- Carries the steered front right wheel of a small robot between its suspension arms.
- Datum: x outward from the robot's centre plane, z up from the ground, v forward from the axle.
- Arms: lengthwise pivots at x 110.5, z 47 and 97. Each fork is open from v -15.1 to 11.1. Two bushes per pivot, 8 x 10 mm, with 1 mm flanges.
- Steering knuckle: 23 mm high, centred on z 70, with a 1 mm bush flange above and below. It turns 30° one way and 25° the other about a vertical axis at x 120, v 0. But for a steering arm that leaves rearward, it sweeps a radius just under 20 mm.
- Its two pins are 6 x 16 mm and start 6.5 mm above and below z 70.
- The wheel's hub, 32 mm across, turns with the knuckle and ends 8.5 mm outboard of that axis.
- Damper eye: 5.8 mm wide, at x 116, z 108, on a shoulder screw 5 x 10 mm with an M4 end.
- Worst load: 300 N up at x 156.
- 200 a year.

The knuckle needs support above and below, so the upright is a C, milled from a 6061 block and anodised. It is 24 mm thick, which leaves 0.1 mm of play at each bush flange in the arms' forks.

- The jaws stand 25.2 mm apart, for 23 mm of knuckle, two flanges and 0.1 mm of play each.
- The throat ends at x 100, just outside the knuckle's sweep. The back behind it is 6.5 mm thick, and 4.4 mm at the throat's lower corner.
- The wheel load gives 300 N × 36 mm = 10.8 N m. With half of it in the back, 5.4 N m on 24 × 4.4 mm makes 70 MPa, well below yield.
- The pin bore is reamed in the solid block, so both jaws are in line. It is 0.02 mm under size to hold the pins, and a 2 mm spring pin behind each stops it from creeping out.
- Outboard of the steering axis the jaws narrow to 11 mm. At full width the turning hub would hit them.
- The damper eye sits in a 6 mm slot, so both cheeks bear its screw.

CAD program (build123d, mm):

```python
"""Front right upright."""

import math
from build123d import *

TYRE_D = 140
AXLE_Z = TYRE_D / 2
DECK_Z = 172.5
SHEET = 1.5
LEAD_IN = 0.4  # chamfer at the mouth of a fitted hole
SIDES = (1, -1)
ARM_GAP = 50
OUTER_LOW = (110.5, 47)
OUTER_UP = (OUTER_LOW[0], OUTER_LOW[1] + ARM_GAP)
BLOCK_V = (-14, 10)  # the upright's rear and front faces
BLOCK_T = BLOCK_V[1] - BLOCK_V[0]
BOSS_R = 8.5
BUSH_D = 10
BUSH_FLANGE = 1
END_PLAY = 0.1
EYE_LOW = (116, 108)
EYE_W = 6
EYE_PIN = 5
EYE_ROOM = 5.5
SHOULDER_L, SHOULDER_SUNK = 10, 1.5  # the shoulder screw passes the front cheek and seats this deep in the rear one
SHOULDER_V = -EYE_W / 2 - SHOULDER_SUNK
CHEEK_V = SHOULDER_V + SHOULDER_L - 0.1
KINGPIN_X, KINGPIN_D, KINGPIN_L, KINGPIN_GAP = 120, 6, 16, 6.5  # an upper and a lower pin, each ending this far from the axle's centre
KEEPER, KEEPER_X = (2, 10), 121.5  # a spring pin lies behind each
KNUCKLE_H = 23
JAW_BACK, JAW_X, JAW_NOSE, JAW_NOSE_W = 93.5, 100, 125, 11  # the C of the front upright
KINGPIN_FIT = 0.02
LOW = (Align.CENTER, Align.CENTER, Align.MIN)
HIGH = (Align.CENTER, Align.CENTER, Align.MAX)


def at(origin, z_dir=(0, 0, 1), x_dir=None):
    return Location(Plane(origin=origin, z_dir=z_dir, x_dir=x_dir))


def across(v):
    """The x-z plane at y = v; what is extruded from it runs toward -y."""
    return Plane.XZ.offset(-v)


def outline(*corners):
    """A closed face through corners (x, y), or (x, y, radius) where it is rounded."""
    face = Face(Wire.make_polygon([c[:2] for c in corners]))
    for x, y, *radius in corners:
        if radius:
            face = face.fillet_2d(radius[0], [face.vertices().sort_by_distance((x, y, 0))[0]])
    return face if face.normal_at().Z > 0 else -face


def belt(*circles):
    """The face inside a line that runs anticlockwise from circle (x, y, radius) to circle; a negative radius is a hollow."""
    runs = []
    for (x0, y0, r0), (x1, y1, r1) in zip(circles, circles[1:] + circles[:1]):
        heading = math.atan2(y1 - y0, x1 - x0) - math.asin((r1 - r0) / math.hypot(x1 - x0, y1 - y0))
        way, right = Vector(math.cos(heading), math.sin(heading)), Vector(math.sin(heading), -math.cos(heading))
        runs.append((Vector(x0, y0) + right * r0, Vector(x1, y1) + right * r1, way))
    edges = []
    for (start, end, way), following in zip(runs, runs[1:] + runs[:1]):
        edges += [Edge.make_line(start, end), Edge.make_tangent_arc(end, way, following[0])]
    return Face(Wire(edges))


def pierce(places, d, depth=SHEET):
    """Holes that run from the given places both ways along their z."""
    with Locations(*places):
        Cylinder(d / 2, 2 * depth + 0.2, mode=Mode.SUBTRACT)


def mouths(body, *sizes):
    """The whole circles in which holes of these sizes meet a flat face."""
    return [wire.edges()[0] for face in body.faces().filter_by(GeomType.PLANE) for wire in face.inner_wires()
            if len(wire.edges()) == 1 and any(abs(wire.length - math.pi * d) < 0.01 for d in sizes)]


KEEPERS = [(KEEPER_X, AXLE_Z + s * (KINGPIN_GAP + KINGPIN_L + KEEPER[0] / 2 + 0.2)) for s in SIDES]


def clevis(block, rooms, eyes):
    """Slots a block for the dampers' eyes, and lowers the front cheeks under the screws' heads."""
    with BuildPart() as body:
        add(block)
        for v, depth in ((BLOCK_V[1], BLOCK_V[1] - CHEEK_V), (EYE_W / 2, EYE_W)):
            with BuildSketch(across(v)):
                add([outline(*room) for room in rooms])
            extrude(amount=depth, mode=Mode.SUBTRACT)
        with Locations(*[at((x, SHOULDER_V, z), (0, 1, 0)) for x, z in eyes]):
            Cylinder(EYE_PIN / 2, SHOULDER_L, align=LOW, mode=Mode.SUBTRACT)
            Cylinder(2, BLOCK_T, align=HIGH, mode=Mode.SUBTRACT)  # tapped M4
    return body.part


def eye_step():
    """The corner of an upright that is slotted for the damper's lower eye."""
    way = (Vector(EYE_LOW) - Vector(OUTER_UP)).normalized()
    foot, along = Vector(EYE_LOW) - way * EYE_ROOM, Vector(way.Y, -way.X) * 20
    return [tuple(p)[:2] for p in (foot - along, foot + along, foot + along + way * 15, foot - along + way * 15)]


def upright(profile):
    with BuildPart() as block:
        with BuildSketch(across(BLOCK_V[1])):
            add(profile)
            with Locations(OUTER_LOW, OUTER_UP):
                Circle(BUSH_D / 2, mode=Mode.SUBTRACT)
        extrude(amount=BLOCK_T)
        chamfer(mouths(block, BUSH_D), LEAD_IN)
    return clevis(block.part, [eye_step()], [EYE_LOW])


JAW_Z = [AXLE_Z + s * (KNUCKLE_H / 2 + BUSH_FLANGE + END_PLAY) for s in (-1, 1)]
KINGPIN_TOP = 102  # the bore runs out in the damper's slot


def front_upright_outline():
    foot = OUTER_LOW[1] - BOSS_R
    return belt((*OUTER_LOW, BOSS_R), (JAW_NOSE - 1, foot + 1, 1), (JAW_NOSE - 1, JAW_Z[0] - 1, 1), (JAW_X + 4.5, JAW_Z[0] + 4.5, -4.5), (JAW_X + 4.5, JAW_Z[1] - 4.5, -4.5),
                (JAW_NOSE - 1, JAW_Z[1] + 1, 1), (JAW_NOSE - 3, OUTER_UP[1], 3), (*EYE_LOW, 5), (*OUTER_UP, BOSS_R), (JAW_BACK + 3, AXLE_Z + 10, 3), (JAW_BACK + 3, AXLE_Z - 4.5, 3))


with BuildPart() as block:
    add(upright(front_upright_outline()))
    with Locations(*[(KINGPIN_X + 10, s * (JAW_NOSE_W / 2 + 10), 0) for s in SIDES]):
        Box(20, 20, DECK_Z, align=LOW, mode=Mode.SUBTRACT)  # the jaws' noses are narrow, to clear the steered wheel
    with Locations((KINGPIN_X, 0, 0)):
        Cylinder((KINGPIN_D - KINGPIN_FIT) / 2, KINGPIN_TOP, align=LOW, mode=Mode.SUBTRACT)
    pierce([at((x, 0, z), (0, 1, 0)) for x, z in KEEPERS], KEEPER[0], JAW_NOSE_W)

result = block.part
```
